On the side of an e-bike battery, four lamps behind windows in the case show the charge while the rider presses a button beside them; this piece covers that panel, lets the light out and keeps rain and hosing to IP65 out of the windows. It has a recess 45.9 x 12 mm, 0.3 mm deep, with corners of 2.2 mm radius; from the recess's centre the windows, each 3 x 4.6 mm and filled flush with clear plastic, lie at -4.5, 2.8, 10.1 and 17.4 mm along its length, and a rubber key up to 5.1 mm square, sealed from behind, stands through the panel at -16 mm and moves 0.6 mm. Fingers press on and around it, and the yearly need is 30,000.

The windows need a cover that light passes and water doesn't. A clear polyester film with adhesive on its back does both in one layer, and a steel-rule die cuts it cheaply.

The film runs unbroken over all four windows, so no cut edge lies near a lamp. Round the windows at least 3.5 mm of film sticks to the case, and 7.2 mm lie between the first window and the button's hole.

That hole is the only opening. It is 5.5 mm square, which leaves 0.2 mm round the key so that the key doesn't rub as it moves. Water that gets in there meets the key's own seal.

At 45.5 x 11.6 mm the film has 0.2 mm of play on each side of its recess, enough to lay it in by hand. It is 0.25 mm thick and lies just below the panel's face, where a finger or a water jet can't get under its edge. The corners are rounded to 2 mm for the same reason.

The model, in CadQuery:

```python
"""Overlay. Clear film that seals the lamps' windows; the key stands through it."""

import cadquery as cq

OVERLAY = (45.5, 11.6, 0.25)
BUTTON_X = -16
BUTTON = 5.5


def sheet(length, width, thickness, corner=2):
    """A flat piece with round corners."""
    return (
        cq.Workplane("XY")
        .rect(length, width)
        .extrude(thickness)
        .edges("|Z")
        .fillet(corner)
    )


result = sheet(*OVERLAY).cut(sheet(BUTTON, BUTTON, 1, 0.8).translate((BUTTON_X, 0, 0)))
```
